Once a week an operator turns a grease cup on a moving carriage. This part takes the grease from the carriage plate to the teeth of a fixed rack behind it. Distances are from the outlet in the plate's back face.
- Outlet: bore 4.1 mm, pointing straight back. It meets a cross gallery 7.5 mm inside the plate, which must stay open.
- Rack: its back face is 74 mm behind the plate and its top 18 mm above the outlet. Grease must land on the pitch line, 97 mm behind.
- A guide block's top lies 4 mm below the outlet's axis and reaches 23 mm back.
- The drive's mount hangs 53 mm above.
- The part travels with the carriage and must never touch the rack.
- Scale dust and some warmth from the plate.
- 200 a year.

The grease has to climb over the rack's back and come down on its teeth, so a bent tube is the simplest duct. I take brass tube, 4 mm outside with a 0.5 mm wall. It bends cold and fits the 4.1 mm outlet with a thin gap for retaining compound.

From the plate it runs straight back, 2 mm clear of the guide block, then climbs at 45° to 40 mm above the outlet. There it runs level to the pitch line and turns down. The level run leaves 22 mm above the rack: 10 mm for the last bend, 10 mm of straight end to aim the grease, and a 2 mm gap so that the end never rubs.

All three bends have a 10 mm radius and lie in one plane, so one tool makes them and the tube is only turned over once, after the first bend.

The 3 mm bore holds 7.1 × 134 = 950 mm³, which the first filling must supply.

The model, in OpenSCAD:

```openscad
// Grease pipe. The outlet in the plate's back face is at [-32, -300, 1108]; Y points back, Z up.

$fn = 96;
eps = 0.01;

MODULE = 2;
RACK_FACE = 20;
RACK_HEIGHT = 25;
RACK_LINE = RACK_HEIGHT - MODULE;
BEAM_FRONT = -268;
BEAM_TOP = 1100;
GUIDE_PAD = 6;
GUIDE_Y = BEAM_FRONT - GUIDE_PAD;
BLOCK_TOP = 26;
CROSS_RACK_Y = -226;
RACK_PAD = 6;
CROSS_RACK_Z = BEAM_TOP + RACK_PAD + RACK_FACE / 2;
PLATE_HALF = 80;
PLATE_BACK = GUIDE_Y - BLOCK_TOP;
CUP_AT = [-PLATE_HALF, -310, 1108];
GREASE_PIPE_AT = [-32, PLATE_BACK, CUP_AT[2]];
GREASE_PIPE_D = 4;
GREASE_PIPE_WALL = 0.5;
GREASE_PIPE_BEND = 10;
GREASE_PIPE_SOCKET = [4.1, 6];
GREASE_PIPE_NECK = 20;
GREASE_PIPE_RISE = 40;
GREASE_PIPE_GAP = 2;

// From its socket in the carriage plate over the rack's back to the top of its teeth, as [y, z].
function grease_pipe_corners() =
    let (
        y = GREASE_PIPE_AT[1],
        z = GREASE_PIPE_AT[2],
        knee = y + GREASE_PIPE_NECK,
        top = z + GREASE_PIPE_RISE,
        line = CROSS_RACK_Y + RACK_LINE
    )
    [
        [y - GREASE_PIPE_SOCKET[1], z],
        [knee, z],
        [knee + GREASE_PIPE_RISE, top],
        [line, top],
        [line, CROSS_RACK_Z + RACK_FACE / 2 + GREASE_PIPE_GAP]
    ];

corners = grease_pipe_corners();
d = GREASE_PIPE_D;
wall = GREASE_PIPE_WALL;
radius = GREASE_PIPE_BEND;

function along(h) = [cos(h), sin(h)];
function across(h) = [-sin(h), cos(h)];

// Heading of the leg that leaves corner i
function heading(i) =
    let (leg = corners[i + 1] - corners[i])
    atan2(leg[1], leg[0]);

// Stations [point, heading] round the bend at corner i
function bend(i) =
    let (
        h = heading(i - 1),
        turn = heading(i) - h,
        r = sign(turn) * radius,
        start = corners[i] - along(h) * radius * tan(abs(turn) / 2),
        centre = start + r * across(h),
        steps = ceil(abs(turn) * $fn / 360)
    )
    [for (k = [0 : steps])
        let (a = h + turn * k / steps)
        [centre - r * across(a), a]];

// Stations of the whole centre line, with both ends lengthened by extra
function stations(extra) =
    let (
        last = len(corners) - 1,
        h0 = heading(0),
        h1 = heading(last - 1)
    )
    concat(
        [[corners[0] - extra * along(h0), h0]],
        [for (i = [1 : last - 1]) each bend(i)],
        [[corners[last] + extra * along(h1), h1]]
    );

// Round bar of radius r along the centre line
module bar(r, extra = 0) {
    path = stations(extra);
    n = $fn;
    m = len(path);
    points = [
        for (s = path, j = [0 : n - 1])
            let (
                a = 360 * j / n,
                p = s[0] + r * sin(a) * across(s[1])
            )
            [GREASE_PIPE_AT[0] + r * cos(a), p[0], p[1]]
    ];
    sides = [
        for (i = [0 : m - 2], j = [0 : n - 1])
            let (k = (j + 1) % n)
            [i * n + j, i * n + k, (i + 1) * n + k, (i + 1) * n + j]
    ];
    ends = [
        [for (j = [n - 1 : -1 : 0]) j],
        [for (j = [0 : n - 1]) (m - 1) * n + j]
    ];
    polyhedron(points = points, faces = concat(sides, ends), convexity = 6);
}

difference() {
    bar(d / 2);
    bar(d / 2 - wall, extra = eps);
}
```
